Operators load cassettes through the front opening of our wafer grinder, over a sill. The sill also stands in front of the slot into which the clear door sinks. Measure x from the machine's middle, y back from the front face and z up from the floor.

The sill fits between two pillars whose facing sides are at x −405 and +405. Each has M3 threads at y 20, z 814 and 848. The cover below ends at z 788 with its face at y 0, and the two faces should be in line with a 2 mm seam.

The door's pane slides up and down with its front at y 45. With the door open, a grip bar on the pane, from y 33 to 45, comes down to z 900.

Someone will rest a full cassette on the sill: 30 N. It is wiped often, and spills must not run into the door's slot. We need 60 a year.

Spills and the moving door decide the shape. The top slopes from z 891 at the back down to z 872 at the front, so liquid runs away from the slot. Its back edge is at y 43, 2 mm from the pane, and stays 9 mm under the lowered grip bar.

The top stops 3 mm short of each pillar, to leave room for the bends of the end tabs, and a spill that reached an open gap would drop into the door's space. So once the sill is screwed in, and before the pane is fitted, both gaps are filled with silicone sealant, from the back edge down over the front to the tabs. Tape behind the gap holds the sealant until it cures, and it is smoothed flush, as the pane slides only 2 mm behind. To take the sill out, one must first cut the sealant.

I fold it from 1.5 mm stainless 304, cut by laser. It needs no coat that wiping could wear through, and 60 a year don't justify a press tool.

At the back the sheet turns down 19 mm, and at the bottom it turns in 20 mm. These folds stiffen the long span and keep cut edges away from hands. A cassette in the middle bends the sill with only 30 N × 0.81 m / 4 = 6 N m. But it won't stay there by itself: the top falls 19 mm in 43 mm, a slope of 0.44, and the friction of plastic on steel is only about 0.3. A flatter top wouldn't hold it either. A cassette for 150 mm wafers is at least 143 mm deep, whichever way it stands. With its back against the pane, its middle is 143 / 2 − 45 = 26.5 mm in front of the sill, and it tips off.

The sill can bear a cassette that is held, not one that is let go. A label on its front face says so, printed under clear film that stands wiping. The model still lacks it, as it does the sealant. Whether that is enough is for the lead engineer to decide: a cassette that is to stand alone needs a shelf in front of the sill, and the brief wants the sill's face in line with the cover's.

Each end has a tab 34 mm deep that lies against the pillar and takes two M3 screws. They sit behind the front face, out of sight. The tabs run from z 800 to 862, below the slope, so they fold without meeting it.

The model, in FreeCAD:

```python
"""Sill."""

import math
import FreeCAD as App
import Part
from FreeCAD import Vector

X, Y, Z = Vector(1, 0, 0), Vector(0, 1, 0), Vector(0, 0, 1)

CLEAR = 3.4  # clearance hole for M3
WIDTH = 1200
SIDE = WIDTH / 2
PROFILE = 60
POST_X = 550
FRAME_X = POST_X + PROFILE / 2
SKIN = 1.5  # sheet of all covers
BEND = 2 * SKIN  # outside radius of a fold
COVER_DEEP = SIDE - FRAME_X
BELT_Z = 790
OPENING = 405  # half the width between the pillars
SILL_Z, SILL_BACK = 872, (43, 891)
TAB = 34  # end tabs
SILL_TAB_Z = (800, 862)
TAB_HOLES = [(20, z) for z in (SILL_TAB_Z[0] + 14, SILL_TAB_Z[1] - 14)]


def folded(corners, length):
    """A bent sheet section, extruded along z. The corners lie on the outer face, the metal to their left; all bends turn left."""
    points = [Vector(*c) for c in corners]
    ways = [(b - a).normalize() for a, b in zip(points, points[1:])]
    edges, tips = [], []
    for offset in (0, SKIN):
        start = last = points[0] + Z.cross(ways[0]) * offset
        for corner, a, b in zip(points[1:], ways, ways[1:]):
            centre = corner - a * (BEND * math.tan(a.getAngle(b) / 2)) + Z.cross(a) * BEND
            arc = [centre - Z.cross(w) * (BEND - offset) for w in (a, (a + b).normalize(), b)]
            edges += [Part.LineSegment(last, arc[0]).toShape(), Part.Arc(*arc).toShape()]
            last = arc[2]
        end = points[-1] + Z.cross(ways[-1]) * offset
        edges.append(Part.LineSegment(last, end).toShape())
        tips.append((start, end))
    edges += [Part.LineSegment(a, b).toShape() for a, b in zip(*tips)]
    wire = Part.Wire(Part.sortEdges(edges)[0])
    return Part.Face(wire).extrude(Z * length)


# the section is drawn in (y, z) and runs along x
half = OPENING - BEND  # sealant fills the gap to each pillar
sill = folded([(SILL_BACK[0], SILL_Z), SILL_BACK, (0, SILL_Z), (0, BELT_Z), (COVER_DEEP, BELT_Z)], 2 * half)
sill.Placement = App.Placement(Vector(-half, 0, 0), App.Rotation(Y, Z, X))

# end tabs
tabs = folded([(-OPENING, TAB), (-OPENING, 0), (OPENING, 0), (OPENING, TAB)], SILL_TAB_Z[1] - SILL_TAB_Z[0])
tabs.translate(Vector(0, 0, SILL_TAB_Z[0]))
sill = sill.fuse(tabs)

# each drill passes through both tabs
holes = [Part.makeCylinder(CLEAR / 2, 2 * OPENING + 2, Vector(-OPENING - 1, y, z), X) for y, z in TAB_HOLES]
sill = sill.cut(holes)

result = sill.removeSplitter()
Part.show(result)
```
